A geared stepper motor hangs by its back, shaft down, at the right of an upright mast, and this bracket carries it. Take the mast's axis as datum, and as zero height the top of a 40 mm square distance pad that lies on the motor. The mast's right face is 15 mm out; an 8.2 mm slot runs down its middle and takes M5 slot nuts. The motor's axis is 44.5 mm to the right and 12 mm forward, and the motor is 42.3 mm square. Two long M3 screws come down into it, at (29, 27.5 forward) and (60, 3.5 behind) mm from the mast's axis. Motor and drive weigh 0.6 kg, and the torque reaches 1.1 N m about the shaft. The motor runs about a second each minute and is unpowered in between. A string passes 47 mm forward of the axis; stay 7 mm clear of it. Two a year.

The loads are small: 6 N at 29.5 mm from the mast's face is 0.18 N m, and the drive adds up to 1.1 N m of twist about the shaft. PETG, printed solid, carries both. The motor rests most of the time, so heat is no bar to it either.

The bracket is a shelf and an upright. It is printed standing on the shelf, which gives the pad a flat seat. The weight then pulls across the layers of the upright, but at 42.3 by 7 mm that is only about 0.5 MPa, and the twist adds about 2 MPa of shear. The shelf is 3 mm thick, with a 3 mm gusset at each edge and raised bosses under the two motor screws. A pocket above the inner boss lets the screw's head and the key in past the gusset.

The upright is 53 mm high, so its two M5 screws can stand 26.5 mm apart. A 7.8 mm tongue along its whole height enters the slot and keeps the shaft parallel to the mast.

The model, in CadQuery:

```python
"""Motor bracket right."""

import cadquery as cq

LEFT, RIGHT = -1, 1
SIDES = (LEFT, RIGHT)
M3_CLEAR = 3.4
MAST = 30
HALF = MAST / 2
TONGUE_W, TONGUE_H = 7.8, 1.2  # locates a printed piece in the slot
M5_CLEAR = 5.5
BLOCK_FRONT = -38
BLOCK_T = 15
BLOCK_BACK = BLOCK_FRONT + BLOCK_T
LOW_X = 54.5
MODULE = 0.7
TEETH = 16
WORM_PD = 8.8
WORM_X, WORM_Y = (MODULE * TEETH + WORM_PD) / 2, 11
MOTOR_X = LOW_X - WORM_X
MOTOR_Y = BLOCK_BACK + WORM_Y
MOTOR_W = 42.3
MOTOR_HOLES = 31
PAD_HOLE = 20
SHELF_T, SHELF_END, UPRIGHT_T, UPRIGHT_H, GUSSET_L, GUSSET_H, GUSSET_T = 3, 68, 7, 53, 16, 10, 3
UPRIGHT_SCREWS = (15.5, 42)
SHELF_BOSS_D = 7.5
SHELF_BOSS_H = 3


def corners(w, h):
    return [(x * w / 2, y * h / 2) for x in SIDES for y in SIDES]


MOTOR_SCREWS = corners(MOTOR_HOLES, MOTOR_HOLES)
HANGERS = {s: [(x, y) for x, y in MOTOR_SCREWS if s * x == y] for s in SIDES}

inner, rib = HALF + UPRIGHT_T, MOTOR_W / 2 - GUSSET_T / 2

shelf = (
    cq.Workplane("XY", origin=(HALF, MOTOR_Y, 0))
    .box(SHELF_END - HALF, MOTOR_W, SHELF_T, centered=(False, True, False))
    .edges("|Z and >X")
    .fillet(3)
)
pad_hole = cq.Workplane("XY", origin=(MOTOR_X, MOTOR_Y, 0)).circle(PAD_HOLE / 2).extrude(SHELF_T)
upright = (
    cq.Workplane("XY", origin=(HALF, MOTOR_Y, 0))
    .box(UPRIGHT_T, MOTOR_W, UPRIGHT_H, centered=(False, True, False))
    .edges("|X and >Z")
    .fillet(3)
)
bracket = shelf.cut(pad_hole).union(upright)

for s in SIDES:
    gusset = (
        cq.Workplane("XZ", origin=(0, MOTOR_Y + s * rib, 0))
        .polyline([(inner, SHELF_T), (inner + GUSSET_L, SHELF_T), (inner, SHELF_T + GUSSET_H)])
        .close()
        .extrude(GUSSET_T / 2, both=True)
    )
    bracket = bracket.union(gusset)

# on a diagonal of the NEMA 17 square
bosses = (
    cq.Workplane("XY", origin=(MOTOR_X, MOTOR_Y, SHELF_T))
    .pushPoints(HANGERS[RIGHT])
    .circle(SHELF_BOSS_D / 2)
    .extrude(SHELF_BOSS_H)
)
head_room = (
    cq.Workplane("XY", origin=(MOTOR_X, MOTOR_Y, SHELF_T + SHELF_BOSS_H))
    .pushPoints(HANGERS[RIGHT])
    .circle(3.2)
    .extrude(GUSSET_H)
)
screw_holes = (
    cq.Workplane("XY", origin=(MOTOR_X, MOTOR_Y, 0))
    .pushPoints(HANGERS[RIGHT])
    .circle(M3_CLEAR / 2)
    .extrude(UPRIGHT_H)
)
bracket = bracket.union(bosses).cut(head_room).cut(screw_holes)

tongue = cq.Workplane("XY", origin=(HALF - TONGUE_H, 0, 0)).box(
    TONGUE_H, TONGUE_W, UPRIGHT_H, centered=(False, True, False)
)
upright_holes = (
    cq.Workplane("YZ", origin=(HALF, 0, 0))
    .pushPoints([(0, z) for z in UPRIGHT_SCREWS])
    .circle(M5_CLEAR / 2)
    .extrude(UPRIGHT_T, both=True)
)

result = bracket.union(tongue).cut(upright_holes)
```
